On the tail of a racing drone's top plate, this part holds the aerial and guides the battery leads, 5,000 a year. Take the tail screw's axis at the plate's upper face as datum, with y towards the tail: the M2 screw has a 4 mm head and clamps through a brass bush 3 mm in diameter and 1.8 mm high, and the aerial's 3.5 mm stem starts at y = -0.5, 5.3 mm up, and rises backwards at 43 degrees, with its first 25 mm free to grip. Two 2.4 mm battery leads come up beside the plate, whose edge is 3.7 mm from the centreline at y = -5.4, and must stay out of the propellers, while the aerial has to give way in a crash and come back.

Since the aerial must yield and return, the whole part is soft: TPU, injection-moulded. The stem lies in open jaws with a 3.2 mm bore, so the 3.5 mm stem is gripped by 0.3 mm. Their 2.6 mm gap keeps it in until a blow spreads them, and it flares to 3.7 mm at the mouth so that the stem snaps in. About 10 mm of the stem is held.

Rubber creeps under a screw, so the bush takes the clamping load. The foot is 2 mm thick, 0.2 mm more than the bush, and is only nipped. A 4.4 mm well above it lets the head and the driver in.

An eye beside the plate, with a 6 x 4 mm slot, takes both leads side by side. The post rises from the foot in a curve and leans back 3 degrees, so a plain two-plate mould opens without slides. The waist under the jaws and the bore behind their gap are undercut, but soft enough to strip off the steel.

The model, in CadQuery:

```python
"""Holder."""

from math import cos, radians, sin, tan
import cadquery as cq

PAD_T = 2
BOTTOM_T = 2.5
PLATE_T = 1.5
POST_H = 23
DECK = PAD_T + BOTTOM_T
CEILING = DECK + POST_H
ROOF = CEILING + PLATE_T
TAIL_Y = 37
ANTENNA_FOOT, ANTENNA_RISE = (0, 36.5, ROOF + 5.3), 43
STEM_D = 3.5
STEM_L = 25
HOLDER_T, HOLDER_W, HOLDER_R, HEAD_SEAT_D = 2, 5.8, 1, 4.4
BUSH_D = 3
EYE_AT, EYE_D, EYE_SLOT, EYE_TURN = (-6.1, -5.4), 11.4, (6, 4), 70
FOOT_OUTLINE = [(-3.4, -11.3), (-2.5, -3.1), (HOLDER_W / 2, -3.1), (HOLDER_W / 2, 1), (-HOLDER_W / 2, 1)]
POST_FRONT, POST_LEAN, POST_ROOT = 1, tan(radians(3)), 1.8
POST_BACK = [(4.4, 0), (5.6, 2.7), (4.8, 6)]  # heel, bulge and waist
JAW_END, JAW_SECTION, JAW_R, JAW_TIP_R, JAW_BEVEL = 13.3, (7, 6), 0.6, 2, 2.5
JAW_GAP, JAW_GRIP, JAW_MOUTH = 2.6, 0.3, 4.2
ANTENNA = cq.Location(ANTENNA_FOOT, (ANTENNA_RISE - 90, 0, 0))
HOLDER = cq.Location((0, TAIL_Y, ROOF))
STEM = HOLDER.inverse * ANTENNA


def left_and_right(half):
    return half + [(-x, y) for x, y in reversed(half) if x]


def round_corner(body, corner, radius):
    return body.edges(cq.selectors.NearestToPointSelector(corner)).fillet(radius)


def rim(angle):
    return (EYE_AT[0] + EYE_D / 2 * cos(radians(angle)), EYE_AT[1] + EYE_D / 2 * sin(radians(angle)))


def make_holder_jaws():
    """The block that the stem lies in: round at its tip, and bevelled down to the post's waist."""
    half, waist = JAW_SECTION[0] / 2, POST_BACK[-1][1]
    jaws = (
        cq.Workplane("XY")
        .rect(*JAW_SECTION)
        .extrude(JAW_END)
        .edges("|X and >Z")
        .fillet(JAW_TIP_R)
        .faces("<X or >X")
        .edges("not <Z")
        .fillet(JAW_R)
    )
    outline = (
        cq.Workplane("XZ")
        .polyline(left_and_right([(HOLDER_W / 2, waist), (half, waist + JAW_BEVEL), (half, STEM_L)]))
        .close()
        .extrude(-STEM_L)
    )
    return cq.Workplane(obj=jaws.val().moved(STEM)).intersect(outline)


foot = (
    cq.Workplane("XY")
    .moveTo(*rim(100))
    .threePointArc(rim(182.5), rim(265))
    .polyline(FOOT_OUTLINE, includeCurrent=True)
    .close()
    .extrude(HOLDER_T)
)
for x, y in FOOT_OUTLINE[:3]:
    foot = round_corner(foot, (x, y, HOLDER_T / 2), HOLDER_R)
# keeps the battery leads out of the propellers
eye = cq.Workplane("XY").center(*EYE_AT).slot2D(*EYE_SLOT, EYE_TURN).extrude(HOLDER_T)

post = (
    cq.Workplane("YZ", origin=(-HOLDER_W / 2, 0, 0))
    .moveTo(*POST_BACK[0])
    .threePointArc(*POST_BACK[1:])
    .lineTo(-POST_ROOT, POST_BACK[-1][1])
    .lineTo(-POST_ROOT, 0)
    .close()
    .extrude(HOLDER_W)
)

# the post rises from the foot in a curve, without overhang
root = (POST_FRONT, HOLDER_T)
front = (
    cq.Workplane("YZ", origin=(-JAW_SECTION[0], 0, 0))
    .polyline([(-EYE_D, HOLDER_T), root, (POST_FRONT + POST_LEAN * STEM_L, HOLDER_T + STEM_L)])
    .close()
    .extrude(2 * JAW_SECTION[0])
)
front = round_corner(front, (0, *root), POST_ROOT)

stem = cq.Workplane(cq.Plane(STEM)).circle((STEM_D - JAW_GRIP) / 2).extrude(STEM_L)
mouth = (
    cq.Workplane(cq.Plane(STEM))
    .polyline(left_and_right([(JAW_GAP / 2, 0), (JAW_GAP / 2, -STEM_D / 2), (JAW_MOUTH / 2, -STEM_D)]))
    .close()
    .extrude(STEM_L)
)

bush = cq.Workplane("XY").circle(BUSH_D / 2).extrude(HOLDER_T)
head_seat = cq.Workplane("XY", origin=(0, 0, HOLDER_T)).circle(HEAD_SEAT_D / 2).extrude(STEM_L - HOLDER_T)

result = (
    foot.cut(eye)
    .union(post)
    .union(make_holder_jaws())
    .cut(front)
    .cut(stem)
    .cut(mouth)
    .cut(bush)
    .cut(head_seat)
)
```
